Between a drone's motor plate and its arm, a pair of these pads is to keep rotor vibration of about 80 Hz out of the frame; 3,600 are needed a year. Measure from the arm's mid height on the motor axis: the arm is 10 mm square, runs right through, and has a 5 mm hole 13 mm outboard. The plate lies 8 mm from mid height and is 42 mm round with flats 34 mm apart. A second pad meets this one at mid height. Four 4 mm sleeves pass at (±13, ±11.5) mm. Four screw heads, 5.7 mm across and 1.7 mm high, stand out of the plate at radius 8 mm (45 and 225 degrees) and 9.5 mm (135 and 315 degrees). The motor lifts with 8 N and twists with 0.13 N m, outdoors.

The pad must stay springy outdoors, so it is EPDM, pressed in a shut mould. One shape serves above and below the arm, which keeps it to one mould; the lower pad simply has pockets that it does not use.

It is moulded 8.4 mm high for an 8 mm space, so closing the plates squeezes it by 0.4 mm and it cannot rattle. A 10 mm groove takes half of the arm and leaves 3.4 mm of free rubber over it. A 5 mm peg, 1.5 mm long, drops into the arm's hole and stops the mount from creeping along the tube.

Pockets 6.4 mm wide and 2.4 mm deep clear the screw heads, which would otherwise press into the rubber. Where they lie over the arm, 1 mm of rubber remains. Two hollows of 17 by 7 mm, 5 mm deep, save weight beside the arm.

The pads do not keep 80 Hz out of the frame. Over the arm, about 380 mm² of rubber, squeezed to 3 mm and with a modulus of about 2.5 MPa, gives 2.5 × 380 / 3 = 320 N/mm for this pad alone. The 0.1 kg of motor, plates and propeller then bounces at 280 Hz or more, but must do so below 80 / √2 = 57 Hz, which allows only 13 N/mm for both pads together. Rubber that soft on a 10 mm wide arm would let the motor rock, so the pad cannot simply be softened. The 80 Hz must be dealt with where it does harm: the camera and the flight electronics need soft mounts of their own, with a natural frequency of 40 Hz or less, which let about a third of it through.

The camera's carrier has such mounts: eight silicone rubbers of 3.3 N/mm each hold 0.8 kg or more, which gives 29 Hz or less. The flight boards do not. They weigh about 40 g and stand on four rubber buffers, 8 mm wide and 8 mm high, of about 2.5 × 50 / 8 = 16 N/mm each, which gives some 200 Hz. Their designer is asked for four mounts of at most 0.6 N/mm each instead, which gives 39 Hz.

The frame itself still shakes, so the brief's need is missed, and no pad on this arm cures that. The lead engineer must choose before the pad is made: accept a shaking frame with these soft mounts, or give the motor a wider seat than the 10 mm arm, so that softer rubber can hold it upright.

CAD program (CadQuery, mm):

```python
"""Damper pad. Half of the rubber block, at its free height; z = 0 is the arm's middle."""

from math import cos, radians, sin
import cadquery as cq

ARM = 10
MOUNT_D = 42
MOUNT_FLATS = 34
MOUNT_SCREWS = (26, 23)
MOUNT_CORNER = 2
PAD_H, PAD_SQUEEZE = 8, 0.4
PAD_POCKET = (6.4, 2.4)  # room for the motor screws' heads
PAD_CORE = (17, 7, 5)
PEG_X, PEG_D = 13, 5  # keeps the mount from creeping along the arm
SLEEVE_D = 4
MOTOR_HOLES = [(r * cos(radians(a)), r * sin(radians(a))) for r, a in ((8, 45), (9.5, 135), (8, 225), (9.5, 315))]  # M3 on the 16 x 19 cross

top = PAD_H + PAD_SQUEEZE
core_y = (ARM + MOUNT_FLATS) / 4
core = cq.Workplane("XY").box(*PAD_CORE, centered=(True, True, False)).edges("|Z").fillet(2)
peg = cq.Workplane("XY", origin=(PEG_X, 0, ARM / 2)).circle(PEG_D / 2).extrude(-1.5)

pad = (
    cq.Workplane("XY")
    .circle(MOUNT_D / 2)
    .extrude(top)
    .intersect(cq.Workplane("XY").box(MOUNT_D + 1, MOUNT_FLATS, top, centered=(True, True, False)))
    .edges("|Z and (>Y or <Y)")
    .fillet(MOUNT_CORNER)
    .faces(">Z")
    .workplane(origin=(0, 0, 0))
    .rarray(*MOUNT_SCREWS, 2, 2)
    .hole(SLEEVE_D)
    .cut(cq.Workplane("XY").box(MOUNT_D + 2, ARM, ARM))
    .cut(core.translate((0, core_y, 0)))
    .cut(core.translate((0, -core_y, 0)))
    .union(peg)
    .faces(">Z")
    .workplane(origin=(0, 0, 0))
    .pushPoints(MOTOR_HOLES)
    .circle(PAD_POCKET[0] / 2)
    .cutBlind(-PAD_POCKET[1])
)

result = pad
```
